Four small gearboxes drive the rotors of a toy quadcopter. This part holds one motor and one rotor shaft at their gear centres; 240,000 are needed a year.

Datum: rotor axis, x outward, heights z above the ground.

1. Motor: 8.5 mm can, 20 mm long, at x −11.55, front face at z 38, shaft down with a 4.1 mm pinion pressed on. It gets hot, turns against 1.3 mN m, and must be changeable by hand.
2. Shaft: runs in two bronze bushes, 4 mm outside and 2 mm long, at z 36.7 to 38.7 and 53.9 to 55.9. The gear wheel's hub runs on the lower bush's underside, a drive collar on the upper one's top.
3. Airframe: bosses end at z 38, with 1.4 mm screws, driven from below through 4.7 mm windows in the gear wheel, at (−3,±5.2). A 6.0 mm hole round the shaft at z 54.3 to 55.2 and an 11.3 mm hole round the motor give the room.
4. Tooth force: 0.8 N. Rotor lift: 0.5 N.

Gear mesh depends on the distance between two bores, so both are in one ABS moulding: two tubes on a 1 mm plate, joined by a web.

Each bush presses into six crush ribs, 0.1 mm tight, which forgive the spread of moulded bores. A shoulder behind it sets its height. The bushes stand 0.3 mm out below and 0.2 mm above, so hub and collar run on bronze and never on the housing.

The motor's bore is 8.54 mm, a slip fit. Three ribs pinch only the lowest 3.3 mm of the can by 0.1 mm. That is meant to hold it against its own torque and still let fingers draw it out. The tube stops at z 53.8, which leaves 4.2 mm of can to grip. Three arches, 4 mm wide, open the tube's foot so that air reaches the hot can.

The model, in CadQuery:

```python
"""Gear housing. Both bores in one moulding, so that the centres hold"""

import math
import cadquery as cq

DRAFT = 0.7
LEAST_DRAFT = 0.55
CLEAR = 1.6
LEAD_IN = 0.3
MODULE = 0.3
PINION_TEETH = 11
GEAR_TEETH = 66
CENTRES = MODULE * (PINION_TEETH + GEAR_TEETH) / 2
MOTOR_D = 8.5
MOTOR_Z = 38
GEAR_WINDOW_R = 6
BUSH_D = 4
BUSH_L = 2
BUSH_Z = (36.7, 53.9)
BUSH_SHOULDER_D = 3.1
RIB_PRESS = 0.1
RIB_W = 0.6
HOUSING_Z, MOTOR_TUBE_D, MOTOR_TUBE_TOP, SHAFT_TUBE_D, SHAFT_TUBE_TOP = 37, 10.8, 53.8, 5.8, 55.7
MOTOR_SEAT_D, MOTOR_LAND, MOTOR_PRESS, MOTOR_PLAY = MOTOR_D + 0.04, 3.3, RIB_PRESS, 0.03  # the ribs hold the can with some 30 N, and still grip it when it is hot
MOTOR_RIBS, MOTOR_VENTS, MOTOR_VENT_W, MOTOR_VENT_TOP = (0, 123, -123), (66, -66, 180), 4, 49.3  # angles from the rotor shaft
HOUSING_SCREWS = [(-GEAR_WINDOW_R / 2, side * GEAR_WINDOW_R * math.sin(math.radians(60))) for side in (1, -1)]  # over two of the wheel's windows


def tan(degrees):
    return math.tan(math.radians(degrees))


def post(x, y, d, z0, z1, draft=DRAFT):
    """A round post or pocket that has the diameter d at its tip z1 and widens toward its root z0."""
    height = abs(z1 - z0)
    cone = cq.Solid.makeCone(d / 2 + height * tan(draft), d / 2, height, cq.Vector(x, y, z0), cq.Vector(0, 0, z1 - z0))
    return cq.Workplane(obj=cone)


def pin(x, y, d, z0, z1):
    return cq.Workplane("XY", origin=(x, y, z0)).circle(d / 2).extrude(z1 - z0)


def lead_in(x, y, d, mouth, way):
    """A 45 degree cone at a mouth, which narrows to d along z (way 1) or against it (-1)."""
    return post(x, y, d, mouth, mouth + way * LEAD_IN, 45)


def ribbed_seat(x, y, d, mouth, floor):
    """A drafted bore with six straight crush ribs, which grip a round part of the diameter d."""
    ribs = (
        cq.Workplane("XY", origin=(x, y, floor))
        .polarArray((d - RIB_PRESS) / 2 + 0.5, 0, 360, 6)
        .box(1, RIB_W, 2 * abs(mouth - floor) + 1)
    )
    return post(x, y, d + 0.06, mouth, floor).cut(ribs)


def around_motor(part, angle):
    """Turns a part about the z axis and moves it to the motor's axis."""
    return part.rotate((0, 0, 0), (0, 0, 1), angle).translate((-CENTRES, 0, 0))


def motor_vent():
    """An arch in the foot of the motor tube, through which air reaches the can."""
    half = MOTOR_VENT_W / 2
    return (
        cq.Workplane("YZ")
        .polyline([(half + 0.15, HOUSING_Z - 1), (half, MOTOR_VENT_TOP), (-half, MOTOR_VENT_TOP), (-half - 0.15, HOUSING_Z - 1)])
        .close()
        .extrude(MOTOR_TUBE_D / 2 + 1.5)
        .edges("|X and >Z")
        .fillet(half - 0.1)
        .cut(pin(0, 0, MOTOR_SEAT_D, HOUSING_Z - 2, MOTOR_TUBE_TOP))
    )


housing = (
    cq.Workplane("XY", origin=(0, 0, HOUSING_Z))
    .polyline([(3.6, -3.4), (3.6, 3.4), (-3, 7.6), (-12, 3), (-12, -3), (-3, -7.6)])
    .close()
    .extrude(MOTOR_Z - HOUSING_Z)
    .edges("|Z and >X")
    .fillet(3)
    .edges("|Z and (>Y or <Y)")
    .fillet(2)
    .pushPoints(HOUSING_SCREWS)
    .circle(CLEAR / 2)
    .cutBlind(MOTOR_Z - HOUSING_Z)
)
housing = housing.union(post(0, 0, SHAFT_TUBE_D, HOUSING_Z, SHAFT_TUBE_TOP, LEAST_DRAFT))
housing = housing.union(post(-CENTRES, 0, MOTOR_TUBE_D, HOUSING_Z, MOTOR_TUBE_TOP, LEAST_DRAFT))

# A drafted web between the tubes, 4.5 x 1.1 at its top
web_h = 44 - (HOUSING_Z + 0.5)
web_spread = 2 * web_h * tan(DRAFT)
housing = housing.union(
    cq.Workplane("XY", origin=(-4.75, 0, HOUSING_Z + 0.5))
    .rect(4.5 + web_spread, 1.1 + web_spread)
    .extrude(web_h, taper=DRAFT)
)

# Seats for two bushes, each with a shoulder
housing = (
    housing.cut(ribbed_seat(0, 0, BUSH_D, HOUSING_Z, BUSH_Z[0] + BUSH_L))
    .cut(ribbed_seat(0, 0, BUSH_D, SHAFT_TUBE_TOP, BUSH_Z[1]))
    .cut(post(0, 0, BUSH_SHOULDER_D, HOUSING_Z + 1, BUSH_Z[1], LEAST_DRAFT))
    .cut(lead_in(0, 0, BUSH_D - 0.15, HOUSING_Z, 1))
    .cut(lead_in(0, 0, BUSH_D - 0.15, SHAFT_TUBE_TOP, -1))
)

# The 8.5 motor seat is a slip fit. Three straight ribs keep the can upright, and pinch only its foot, so that fingers can draw it out
land_top = MOTOR_Z + MOTOR_LAND
housing = (
    housing.cut(pin(-CENTRES, 0, MOTOR_SEAT_D, MOTOR_Z, land_top))
    .cut(post(-CENTRES, 0, MOTOR_SEAT_D + 0.02, MOTOR_TUBE_TOP, land_top, LEAST_DRAFT))
    .cut(pin(-CENTRES, 0, 4.8, HOUSING_Z, MOTOR_Z))
    .cut(lead_in(-CENTRES, 0, MOTOR_SEAT_D, MOTOR_TUBE_TOP, -1))
)
vent = motor_vent()
for a in MOTOR_VENTS:
    housing = housing.cut(around_motor(vent, a))

crest, guide = (MOTOR_D - MOTOR_PRESS) / 2, (MOTOR_D + MOTOR_PLAY) / 2
rib = (
    cq.Workplane("XZ", origin=(0, RIB_W / 2, 0))
    .polyline([
        (crest, MOTOR_Z - 0.3),
        (crest, land_top),
        (guide, land_top + 0.3),
        (guide, MOTOR_TUBE_TOP - 1.5),
        (guide + 0.3, MOTOR_TUBE_TOP - 0.4),
        (guide + 0.3, MOTOR_Z - 0.3),
    ])
    .close()
    .extrude(RIB_W)
)
for a in MOTOR_RIBS:
    housing = housing.union(around_motor(rib, a))

result = housing
```
